- Passes the push of two cams to a sprung heater plate in a lid.
- Datum: cam shaft's axis at the lid's centre, carrier raised; x right, y along the shaft, z up (mm).
- Cams: 8 wide at y ±37.5, swinging to radius 28. They press at z -8, up to 18.3 off centre, and lower the carrier by 19.5.
- Heater: top at z -15.2, free to rise 4.5. Four springs, 9 across, seat at z 2 at (±42, ±37). Hangers of 5 diameter pass through; their washers rest at z 4.
- Heater leads rise at (45, -16).
- Guide sleeves: 10.6 across, at (-46, -60) and (46, 60), flanges under z 2, screws 9 to either side in x.
- Fixed: pocket 132.5 x 91.5 inside, its wall's top at z -19; uprights at |y| 51 to 53, |x| below 30.
- Worst load: 250 N, with the knob forced.
- 1,500 a year.

The cams press low in the middle, while the springs and guides need a seat 10 mm higher. A hat of 2 mm S355 gives both levels from one laser-cut blank with four bends.

The hat's sides stand 29 mm from the centre, 1 mm outside the cams' swing. Its underside is 5.2 mm above the heater, so the heater can rise its 4.5 mm.

The wings hold the springs, with 5.5 mm holes for the hangers and long slots for the leads. Two arms, at opposite corners, run out to the posts. Lowered by 19.5 mm, they still pass 1.5 mm over the pocket's wall. Each arm has an open notch round its sleeve and two M3 threads.

At worst 250 N presses in the middle and is carried at the hangers, 42 mm to each side: 125 x 42 / (86 x 2² / 6) = 92 MPa, a quarter of the steel's yield. It is zinc plated.

The part in build123d (millimetres):

```python
"""Carrier. A hat: the cams press on its low middle; its wings hold the heater's springs, and pass over the pocket's wall to the posts. Here z = 0 is the underside of the low middle, 10 mm below the cam shaft's axis with the carrier raised."""

from build123d import *

STEEL = 2
POSTS = [(-46, -60), (46, 60)]
SLEEVE_D = 10
SLEEVE_SCREW = 9
SLEEVE_SCREWS = [(x + k * SLEEVE_SCREW, y) for x, y in POSTS for k in (-1, 1)]
HANGERS = [(x, y) for x in (-42, 42) for y in (-37, 37)]
HANGER_D = 5
CARRIER_W = 86
STRIP_X = 27
WING_X = 58
WING_RISE = 12
HEATER_LEAD_X = 45
UP = (Align.CENTER, Align.CENTER, Align.MIN)


def bend(centre, first, second, length, t):
    """A quarter bend in sheet, inner radius t, between two directions from its centre."""
    with BuildPart() as part:
        with BuildSketch(Plane(centre, first, Vector(first).cross(Vector(second)))):
            Circle(2 * t)
            Circle(t, mode=Mode.SUBTRACT)
            Rectangle(2 * t, 2 * t, align=Align.MIN, mode=Mode.INTERSECT)
        extrude(amount=length / 2, both=True)
    return part.part


drilled = True

t, half, root, (x, y) = STEEL, CARRIER_W / 2, STRIP_X + 3 * STEEL, POSTS[1]
ear = 2 * x - WING_X
with BuildPart() as carrier:
    Box(2 * STRIP_X, CARRIER_W, t, align=UP)
    for s in (-1, 1):
        add(bend((s * STRIP_X, 0, 2 * t), (0, 0, -1), (s, 0, 0), CARRIER_W, t))
        with Locations((s * (STRIP_X + 1.5 * t), 0, 2 * t)):
            Box(t, CARRIER_W, WING_RISE - 3 * t, align=UP)
        add(bend((s * root, 0, WING_RISE - t), (-s, 0, 0), (0, 0, 1), CARRIER_W, t))
        with BuildSketch(Plane((0, 0, WING_RISE), (s, 0, 0), (0, 0, 1))):
            Polygon((root, -half), (WING_X, -half), (WING_X, y + 5), (ear, y + 5), (ear, half), (root, half), align=None)
            fillet([v for v in vertices() if v.X > ear + 1 or v.Y > y], 2)
            with Locations((x, y + 5)):
                SlotCenterToCenter(10, SLEEVE_D + 1, rotation=90, mode=Mode.SUBTRACT)
            with Locations((HEATER_LEAD_X, 0)):
                RectangleRounded(11, 52, 4, mode=Mode.SUBTRACT)  # for the heater's leads
            with Locations(*HANGERS[2:]):
                Circle(HANGER_D / 2 + 0.25, mode=Mode.SUBTRACT)
            with Locations(*SLEEVE_SCREWS[2:]):
                Circle(1.5, mode=Mode.SUBTRACT if drilled else Mode.PRIVATE)  # M3
        extrude(amount=t)

result = carrier.part
```
